- Takes belt drive into the reducer that bends a robot's wrist: 7,300 rpm, 0.96 N m peak.
- Positions are along the bend axis, outward from the wrist's middle.
- Belt: 3 mm pitch HTD, 6 mm wide, from 30.8 to 36.8 mm; 32 teeth are needed here. The belt must slide on from outside; two flanges on the motor's pulley guide it.
- A cover's ceiling lies at 38.8 mm.
- Seal 10 × 15 × 3, from 26.5 to 29.5, parts grease from the dry belt. The fixed wall round it ends at 30 mm.
- Bearings: 6 × 15 × 5 from 21 to 26, and 5 × 11 × 3 from 9 to 12.
- Between them sits the reducer's cam hub, bore 6, with a flat 2.5 mm from the axis; its last 0.8 mm, against the smaller bearing, has bore 5. Hub and both inner rings must be clamped together, from the inner end.
- One per arm, 400 a year.

Only 9.3 mm lie between the seal and the cover, and the belt takes 6 of them. A loose pulley with a hub and set screw has no room, so teeth and shaft are one piece of 42CrMo4.

The toothed end is Ø29.8 and stops at 37.4 mm, 1.4 under the cover. It has no flanges, so the belt slides on. Next comes a Ø10 track for the seal, hardened and ground against wear.

A Ø8 shoulder at 26 mm stops the larger bearing. From there the shaft is Ø6, with a flat for the cam hub, then Ø5 for the last bearing. It ends 0.3 mm short of that bearing's face, so an M2.5 screw and washer clamp the rings and not the shaft.

The belt pulls 0.96 / 0.0153 = 63 N. At the bearing's middle that gives 63 × 10.3 / 21 = 31 MPa, and twice as much with pretension, which is low for this steel.

CAD program (FreeCAD, mm):

```python
"""J5 pulley."""

import math
import FreeCAD as App
import Part
from FreeCAD import Vector

SLIP = 0.02  # half of it is the play of both bearings' inner rings, into which the shaft is pushed by hand before they are clamped
DRAW = 0.3  # a hub stands past its shaft's end, so that the washer clamps it
PITCH = {2: 0.4, 2.5: 0.45, 3: 0.5, 4: 0.7, 5: 0.8, 6: 1, 8: 1.25, 10: 1.5}
J5_UNIT_LENGTH = 14
PULLEY_BEARING = (6, 15, 5)
TAIL_BEARING = (5, 11, 3)
J5_INPUT_SEAL = (10, PULLEY_BEARING[1], 3)
FORK_HALF = 23
J5_BEARING, J5_TAIL, J5_NOSE = FORK_HALF - 2, FORK_HALF - J5_UNIT_LENGTH, 0.8  # where the two bearings of J5's input begin; the cam's nose that bears on the second
HTD3 = (3, 0.38, 1.3, 1.9, 1.2)
J5_BELT_WIDTH, J5_TEETH = 6, 32
WRIST_BELT_Y = 30.8
SMALL_FLAT = 2.5
Z_AXIS = Vector(0, 0, 1)


def tip_d(kind, teeth):
    return teeth * kind[0] / math.pi - 2 * kind[1]


def toothed_step(kind, teeth, width, belt_from, past=0.6):
    """A driven pulley's toothed step, which ends just past its belt."""
    return tip_d(kind, teeth), belt_from + width + past


J5_START = J5_TAIL + DRAW
J5_OUTER = [
    (TAIL_BEARING[0] - SLIP / 2, J5_TAIL + TAIL_BEARING[2] + J5_NOSE + DRAW),
    (PULLEY_BEARING[0] - SLIP / 2, J5_BEARING + PULLEY_BEARING[2]),
    (8, J5_BEARING + PULLEY_BEARING[2] + 0.4),
    (J5_INPUT_SEAL[0], WRIST_BELT_Y - 0.3),
    toothed_step(HTD3, J5_TEETH, J5_BELT_WIDTH, WRIST_BELT_Y),
]


def teardrop(head, length, tail, x, z):
    """Two circles joined by their tangents: the head at (x, 0, z), the tail along x."""
    lean = math.acos((head - tail) / length)
    c, s = math.cos(lean), math.sin(lean)
    head_top, head_bottom = Vector(x + head * c, head * s, z), Vector(x + head * c, -head * s, z)
    tail_top, tail_bottom = Vector(x + length + tail * c, tail * s, z), Vector(x + length + tail * c, -tail * s, z)
    return Part.Face(Part.Wire([
        Part.Arc(head_top, Vector(x - head, 0, z), head_bottom).toShape(),
        Part.LineSegment(head_bottom, tail_bottom).toShape(),
        Part.Arc(tail_bottom, Vector(x + length + tail, 0, z), tail_top).toShape(),
        Part.LineSegment(tail_top, head_top).toShape()]))


def tap(d, depth, z):
    """A tapped hole that goes up from z, with its core drilled deeper."""
    thread = Part.makeCylinder(d / 2, depth, Vector(0, 0, z))
    core = Part.makeCylinder(d / 2 - PITCH[d] / 2, depth + 2 * PITCH[d], Vector(0, 0, z))
    return thread.fuse(core)


def stepped(start, steps):
    """The (radius, z) line of a turned outside, with a 0.3 chamfer on each open edge whose step is at least 0.9 high and over 0.8 long."""
    line = []
    for k, (d, to) in enumerate(steps):
        begin = steps[k - 1][1] if k else start
        for z, other, inward in ((begin, k - 1, 1), (to, k + 1, -1)):
            drop = (d - steps[other][0]) / 2 if 0 <= other < len(steps) else 1
            c = 0.3 if drop >= 0.9 and to - begin > 0.8 else 0
            line += [(d / 2 - c, z), (d / 2, z + inward * c)][::inward] if c else [(d / 2, z)]
    return line


def half_section(start, outer):
    line = [(0, start), *stepped(start, outer), (0, outer[-1][1]), (0, start)]
    return Part.Face(Part.makePolygon([Vector(r, 0, z) for r, z in line]))


def flat(distance, start, stop, width=60):
    """What a flat takes off a shaft, on its +x side."""
    return Part.makeBox(width / 2, width, stop - start, Vector(distance, -width / 2, start))


def belt_groove(tip, belt, z):
    """One round-bottomed groove of a pulley, on +x."""
    _, _, depth, width, _ = belt
    return teardrop(width / 2, width, 0.6 * width, tip / 2 - depth + width / 2, z)


def toothed(blank, kind, teeth, start, stop):
    groove = belt_groove(tip_d(kind, teeth), kind, start).extrude(Vector(0, 0, stop - start))
    return blank.cut([groove.rotated(Vector(0, 0, 0), Z_AXIS, 360 * k / teeth) for k in range(teeth)])


pulley = half_section(J5_START, J5_OUTER).revolve(Vector(0, 0, 0), Z_AXIS, 360)
pulley = pulley.cut(flat(SMALL_FLAT, J5_OUTER[0][1], J5_BEARING))
pulley = pulley.cut(tap(2.5, 6, J5_START))

result = toothed(pulley, HTD3, J5_TEETH, J5_OUTER[-2][1], J5_OUTER[-1][1]).removeSplitter()
Part.show(result)
```
